- Encloses an encoder's code disc, carries its circuit board and holds its light source over the sensor.
- Datum: the front of the housing's screw bosses and the shaft axis; plus is rearward. The housing's hub stands 4.5 mm further forward.
- Housing: 71 mm rim from 3 to 6 mm; the ring rests on its rear face at 6. Three M3 threads at radius 32, the first at the top, then every 120°.
- Circuit board: 74 mm across, rests at 23.5 mm on the same three screws. The encoder's bolt goes in through a 10 mm hole in its middle.
- Light source: 5 mm lens reaching 7.6 mm forward from a 5.8 mm flange, which seats at 22 mm; 22.5 mm below the axis.
- Inside: the disc, 54 mm across, turns at 12 to 13.1 mm; a sensor board at 7.4 to 9 mm, 45 mm wide, reaches from 15 mm below the axis down to radius 34.5. A connector, 7.6 mm wide and 3.4 mm deep, rises from it to the circuit board; its middle is 29 mm below the axis and 10 mm to the left, seen from the rear.
- Outside: mounting washers come in to radius 38.
- Warm motor air up to about 100 °C; no dust may reach the disc.
- 20,000 a year.

Wall, screw posts and lamp shelf in one piece call for moulding. PBT with 30% glass keeps its shape in warm air and stays stiff under the screws.

The wall has little room: the rim is at radius 35.5 and the washers at 38. A wall of 1.6 mm with 0.15 mm of play stays inside radius 37.4, even with draft. It laps the rim by 2 mm, which makes a bent path for dust.

The 10 mm hole in the middle of the circuit board would let dust in behind the disc. So, once the encoder's bolt is tight, a 16 mm round of polyimide tape covers the hole from the rear. It sticks to 3 mm of board all round and bears the 100 °C; the board's designer is asked to keep that round free of parts. Whoever loosens the bolt later peels the tape off and puts on a new one.

Three posts, 6.6 mm across, run from the housing to the board, so the screws clamp post and not wall. They pass the disc with 1.7 mm to spare and are joined to the wall by short webs.

The lamp sits in a 5.3 mm hole in a 2 mm shelf that reaches in from the wall. Its lens then ends 1.3 mm behind the disc. The mould parts at the front of this shelf, so wall and posts taper away from there in both directions and no slide is needed.

CAD program (CadQuery, mm):

```python
"""Dust ring. Shuts the disc in, carries the main board and holds the emitter over the sensor; it parts at the emitter's shelf."""

import math
import cadquery as cq

HOUSING_D = 71
HOUSING_TO = 6
SENSOR_AT = (0, -22.5)
RING_TOP, RING_WALL, RING_LAP, RING_PLAY = 23.5, 1.6, 2, 0.15
RING_SCREW_R, RING_SCREW_ANGLE = 32, 90
EMITTER_SEAT = 22


def polar(r, angle):
    return r * math.cos(math.radians(angle)), r * math.sin(math.radians(angle))


def circle_of(r, first, count):
    return [polar(r, first + 360 * k / count) for k in range(count)]


def rise(length, angle):
    return length * math.tan(math.radians(angle))


def section(corners):
    """Half a section turned about z, from corners (r, z)."""
    return cq.Workplane("XZ").polyline(corners).close().revolve(360, (0, 0), (0, 1))


def drafted(sketch, amount, angle):
    """The sketch drawn along z from the shelf, narrowing by the draft; toward the front if the amount is negative."""
    half = cq.Workplane("XY", origin=(0, 0, SHELF_FROM)).placeSketch(sketch).extrude(abs(amount), taper=angle)
    return half.mirror("XY", (0, 0, SHELF_FROM)) if amount < 0 else half


RING_SCREWS = circle_of(RING_SCREW_R, RING_SCREW_ANGLE, 3)
RING_FOOT = HOUSING_TO - RING_LAP
SHELF_FROM = EMITTER_SEAT - 2

inner = HOUSING_D / 2 + RING_PLAY
outer, lean = inner + RING_WALL, rise(SHELF_FROM - RING_FOOT, 0.7)
ring = section([
    (inner, RING_FOOT),
    (outer - 0.1, RING_FOOT),
    (outer + lean - 0.1, SHELF_FROM),
    (outer + lean - 0.2, RING_TOP),
    (inner - lean + 0.1, RING_TOP),
    (inner - lean, SHELF_FROM),
])

bosses = (
    cq.Sketch()
    .push(RING_SCREWS)
    .circle(3.3)
    .reset()
    .parray((RING_SCREW_R + inner) / 2 + 1.4, RING_SCREW_ANGLE, 360, 3)
    .rect(3, 5)
    .reset()
    .clean()
)
ring = ring.union(drafted(bosses, HOUSING_TO - SHELF_FROM, 0.7))
ring = ring.union(drafted(bosses, RING_TOP - SHELF_FROM, 1))

shelf_plane = cq.Workplane("XY", origin=(0, 0, SHELF_FROM))
shelf = (
    shelf_plane.center(0, (SENSOR_AT[1] - outer) / 2)
    .slot2D(SENSOR_AT[1] + outer + 10, 10, 90)
    .extrude(EMITTER_SEAT - SHELF_FROM)
    .intersect(shelf_plane.circle(inner + 0.5).extrude(EMITTER_SEAT - SHELF_FROM))
)
ring = ring.union(shelf)
ring = ring.cut(shelf_plane.center(*SENSOR_AT).circle(2.65).extrude(EMITTER_SEAT - SHELF_FROM))

screw_hole = section([
    (0, HOUSING_TO),
    (1.9, HOUSING_TO),
    (1.75, SHELF_FROM),
    (1.85, RING_TOP),
    (0, RING_TOP),
])
for x, y in RING_SCREWS:
    ring = ring.cut(screw_hole.translate((x, y, 0)))

result = ring
```
